- The link between hip and knee of an exoskeleton's leg; the same piece serves both legs.
- Datum: the hip axis, measured down the thigh. The knee axis is at 400 mm.
- At each end a printed fork holds the bar. Its socket is 64 mm wide and 24 mm thick and runs from 92 to 165 mm from its own joint's axis. The channel for the bar, in the socket's inner face, will be cut to suit.
- Two M6 bolts pass through each socket, 118 and 149 mm from that joint's axis.
- The wearer's thigh is on the inner side.
- Load: up to 67 Nm, bending the bar fore and aft.
- Dry laboratory, four a year.

With four a year and sockets made to suit, stock flat bar needs only a saw, a drill and a tap. I take 6061-T6, 38.1 × 9.525 mm, with its width fore and aft where the bending acts: 67,000 / (9.525 × 38.1² / 6) = 29 MPa, far below yield at about 240 MPa.

The width leaves 13 mm of socket on either side. The thickness leaves more than 14 mm of socket outside the bar, enough to sink the bolts' heads.

The bar is 216 mm long and ends against both channel floors, at 92 and 308 mm. If the bolts alone carried the moment, each pair, 31 mm apart, would see 67 / 0.031 = 2.2 kN a bolt.

The holes are tapped M6, on the centre line. Each has a spare hole 11 mm nearer the hip.

Plain holes can hurt the wearer: with the heads sunk outside, lock nuts lie on the bar's inner face, and the 35 mm bolts that they need end 35 − 24 = 11 mm proud of it, toward the thigh. The tapped holes take 20 mm bolts with a locking patch and their heads 0.5 mm under the socket's face; for this I ask the fork's designer for countersinks 14.4 mm wide. These bolts end 24 − 0.5 − 20 = 3.5 mm inside the bar and hold in 6 mm of thread, where 2.2 kN makes 60 MPa, still far below yield.

CAD program (CadQuery, mm):

```python
"""Thigh bar."""

import cadquery as cq

THIGH = 400  # hip axis to knee axis
BAR_W, BAR_T = 38.1, 9.525
BOLT = 6  # M6, so that no bolt or nut stands out toward the wearer
SPARE_HOLE = 11  # the bars have a spare hole above each bolt
FORK_CHANNEL = 92
FORK_BOLTS = (118, 149)


def bolt_holes(places):
    return [(0, y + spare) for y in places for spare in (0, SPARE_HOLE)]


result = (
    cq.Workplane("XY")
    .moveTo(0, -THIGH / 2)
    .rect(BAR_W, THIGH - 2 * FORK_CHANNEL)
    .extrude(BAR_T)
    .pushPoints(bolt_holes([y for bolt in FORK_BOLTS for y in (-bolt, bolt - THIGH)]))
    .circle(BOLT / 2)  # thread, at its major diameter
    .cutThruAll()
)
```
